Four pivots of a robot arm each have a bearing on the end of a 40 mm pin. This part keeps the bearing's inner ring from walking off. Measured from the ring's outer face:

- The pin ends 0.5 mm below that face, and has an M12 thread in its centre.
- The ring's flat face runs from 40 mm to 45 mm diameter on two pivots, and to about 53 mm on the other two.
- The eye round the ring swings and tilts slightly. On the first two pivots it begins at 48 mm diameter, 3 mm below the face, and must not be touched.
- The bearing's working load goes across the pin, not into this part.
- Indoors, with carbon dust.
- Each arm takes four, so 120 a year.

A plain disc does this job: 48 mm across, 5 mm thick, with a 13.5 mm hole for the M12 screw. It is turned from C45 bar in two chuckings and oiled.

The diameter follows from the smaller ring face. At 48 mm the disc covers the whole face up to 45 mm, yet doesn't reach out over the tilting eye. The same disc also bears on the wider rings, so one part serves all four pivots.

Because the pin stops 0.5 mm short, the disc meets the ring before it can meet the pin, and the screw really clamps the ring. Tighten it to only 20 N m, with thread lock: that pulls with about 8 kN, plenty to keep the ring in place. Across the 40 mm between the ring's edges this bends the disc by about 0.1 mm, at some 220 MPa on average, where C45 yields above 300 MPa. At the hole's edge the stress is about twice the average, so the steel yields a little there, but the disc as a whole holds up to about 17 kN, twice this pull. The 80 N m or more that is usual for an M12 screw would pull with over 30 kN and bend the disc for good, down onto the pin. The disc needs no recess or spigot, since the screw centres it well enough. All edges have a 0.5 mm chamfer, so either side can face the bearing.

The model, in CadQuery:

```python
"""Pin plate."""

import cadquery as cq

LEAD_IN = 0.5
CLEARANCE = {3: 3.4, 4: 4.5, 5: 5.5, 6: 6.6, 8: 9, 10: 11, 12: 13.5, 16: 17.5, 24: 26}

plate = (
    cq.Workplane("XY")
    .circle(48 / 2)
    .circle(CLEARANCE[12] / 2)
    .extrude(5)
    .edges("%CIRCLE")
    .chamfer(LEAD_IN)
)

result = plate
```
